We need a pane for the hood that covers the cutting head of an open laser cutter for sheet metal. The hood's front is a flat steel sheet, 2 mm thick and painted black. It has an opening 170 mm wide and 52 mm high with 3 mm corner radii; its middle is the datum.

The pane closes this opening against grinding dust. It goes in from the inside and should look nearly black from outside. The hood's side walls stand 136 mm to the left and right of the datum. The first 40 mm behind the sheet are free; further back, the head's hoses move.

The hood is accelerated at up to 0.8 g, and the pane carries only its own weight. It has no laser-protection duty, because people in the room wear goggles. We build 300 machines a year with one pane each.

The pane has to close a 170 x 52 opening, look dark and stay put at 0.8 g. A flat piece does that, so I laser-cut it from tinted acrylic sheet, 3 mm thick. At 300 a year it needs no mould and no paint.

It measures 194 x 76, which laps the steel by 12 mm all round. That lap takes a band of acrylic foam tape, so neither the pane nor the hood front needs screw holes. Since it sits behind the sheet, its cut edges are out of sight.

The tape has little to hold. The pane weighs 194 x 76 x 3 mm³ x 1.19 g/cm³ = 53 g, so 0.8 g pulls on it with 0.053 x 7.85 = 0.4 N. The lap offers about 5900 mm² against that. The corners are rounded to 5 mm.

The part in OpenSCAD (millimetres):

```openscad
// Hood window.

$fn = 96;

plate = 3;  // thickness of the pane
hood_window = [170, 52];
border = 12;
corner_radius = 5;

module pane() {
    translate([0, plate, 0])
        rotate([90, 0, 0])
            linear_extrude(plate)
                offset(r = corner_radius)
                    square([for (side = hood_window) side + 2 * (border - corner_radius)], center = true);
}

pane();
```
